This part ends the steering swing of a child's tricycle. It is fixed to the frame's head tube, and a housing on the fork turns round it. Datum: the steering axis and the housing's floor.

- Head tube: 22.2 mm outside. It can rise 1 mm in use.
- Housing, steering straight: two parallel walls 40 mm apart, from 2 mm behind the axis to 25 mm ahead; a front wall 28.3 mm ahead; a cover 12.1 mm above the floor.
- The swing must be at least 30 degrees each way and end solidly against the side walls.
- Torque at the stop: 45 N m.
- A 5 mm rod must not get in from behind.
- Outdoor use; 10,000 a year.

The torque acts on a very short lever, so the contact has to be a face and not a corner. I give the plate a nose whose two flanks are cut to lie flat on the walls at 38 degrees, from 8 to 18 mm ahead of the axis. After the 2.5 mm corner radius, 8.8 mm of flank is left on 4.76 mm plate: 42 mm2. At a mean lever of 12.4 mm, 45 N m is 3.6 kN, or 87 MPa, which S355 carries easily.

The nose stays over 1 mm inside the front wall. Round the tube the plate is a 19 mm radius disc, 1 mm from each wall, so it shuts the housing from behind. Its thickness leaves 7.3 mm of height to share above and below, so both gaps can stay under 5 mm even when the tube rises.

The hole is 22.4 mm. The plate is pierced and blanked in a die, tumbled, and zinc plated after welding.

The model, in OpenSCAD:

```openscad
// Stop plate. The steering axis is Z, and ahead is -X. z = 0 is the plate's underside,
// 3.8 mm above the housing's floor with the tube down.

$fn = 192;

SLEEVE_D = 22.225;
LOCK = 38;  // each way
STOP_T = 4.76;
STOP_R = 19;
STOP_BACK = 16;
STOP_HOLE = SLEEVE_D + 0.2;
STOP_CORNER = 2.5;
STOP_FLANK = [18, 8];
YOKE_ROOM = 40;

eps = 0.01;

c = cos(LOCK);
s = sin(LOCK);
flank = [
    for (p = [[-STOP_FLANK[0], YOKE_ROOM / 2], [-STOP_FLANK[1], YOKE_ROOM / 2], [0, STOP_R]])
        [p.x * c - p.y * s, p.x * s + p.y * c]
];
tip = flank[0];
knee = flank[1];
root = flank[2];

// centre of the tip's rounding, tangent to the front edge and the flank
corner_x = tip.x + STOP_CORNER;
corner_y = (YOKE_ROOM / 2 - STOP_CORNER + corner_x * s) / c;

// round body, cut flat at the back
module body() {
    offset(r = STOP_CORNER)
        offset(delta = -STOP_CORNER)
            intersection() {
                circle(r = STOP_R);
                translate([-STOP_R - 1, -STOP_R - 1])
                    square([STOP_R + 1 + STOP_BACK, 2 * STOP_R + 2]);
            }
}

// nose, whose flanks meet the yoke at full lock
module nose() {
    hull() {
        polygon([knee, root, [root.x, -root.y], [knee.x, -knee.y]]);
        for (side = [-1, 1])
            translate([corner_x, side * corner_y])
                circle(r = STOP_CORNER);
    }
}

module plate() {
    difference() {
        linear_extrude(height = STOP_T)
            union() {
                body();
                nose();
            }
        translate([0, 0, -eps])
            cylinder(d = STOP_HOLE, h = STOP_T + 2 * eps);
    }
}

plate();
```
